Inside the video aerial's cap, two small radiating elements together send a circularly polarised signal at 5.8 GHz. Yours is the lower one.

It is soldered square on the outer conductor of a semi-rigid coaxial cable, 3.58 mm in diameter, which passes through its centre. The upper element sits on the cable's core, 5.9 mm above yours face to face. It has the same pattern, turned over, so the pattern must have a hand. The cap leaves a free circle 17.5 mm across about the cable's axis.

The element carries no load except its own weight in crashes, but it must keep its shape while it is handled and soldered. The cap keeps it dry. One goes in each aerial, 1,000 a year.

It must conduct, take solder and hold a fine flat pattern, so it is 0.3 mm brass sheet, cut by laser and tumbled to take off the burrs.

Four arms, 1.5 mm wide, run out from the hub and hook round the same way along a 16.5 mm circle. That gives the pattern its hand and stays 0.5 mm inside the free circle. A 2.5 mm gap parts each hook's end from the next arm. From the axis to its end, an arm's middle line is about 7.5 + 8.4 = 16 mm long. Tuning at 5.8 GHz is to be measured on the finished pair.

The hub is 6 mm across with a 3.78 mm hole. This leaves 0.1 mm all round the cable for solder to creep in, and a ring 1.1 mm wide to carry the arms.

The model, in CadQuery:

```python
"""Shield element."""

import cadquery as cq

SHIELD_D = 3.58
ELEMENT_D = 16.5
ELEMENT_HUB_D = 6
ELEMENT_ARM_W = 1.5
ELEMENT_T = 0.3
conductor_d = SHIELD_D

ring = (
    cq.Workplane("XY")
    .circle(ELEMENT_D / 2)
    .circle(ELEMENT_D / 2 - ELEMENT_ARM_W)
    .extrude(ELEMENT_T)
)

gap = cq.Workplane("XY", origin=(ELEMENT_D / 2, -ELEMENT_ARM_W / 2 - 2.5, 0)).box(
    6, 2.5, ELEMENT_T, centered=(True, False, False)
)
for i in range(4):
    ring = ring.cut(gap.rotate((0, 0, 0), (0, 0, 1), i * 90))

arm_x = cq.Workplane("XY").rect(ELEMENT_D - 1, ELEMENT_ARM_W).extrude(ELEMENT_T)
arm_y = cq.Workplane("XY").rect(ELEMENT_ARM_W, ELEMENT_D - 1).extrude(ELEMENT_T)
hub = cq.Workplane("XY").circle(ELEMENT_HUB_D / 2).extrude(ELEMENT_T)
bore = cq.Workplane("XY").circle(conductor_d / 2 + 0.1).extrude(ELEMENT_T)

result = ring.union(arm_x).union(arm_y).union(hub).cut(bore)
```
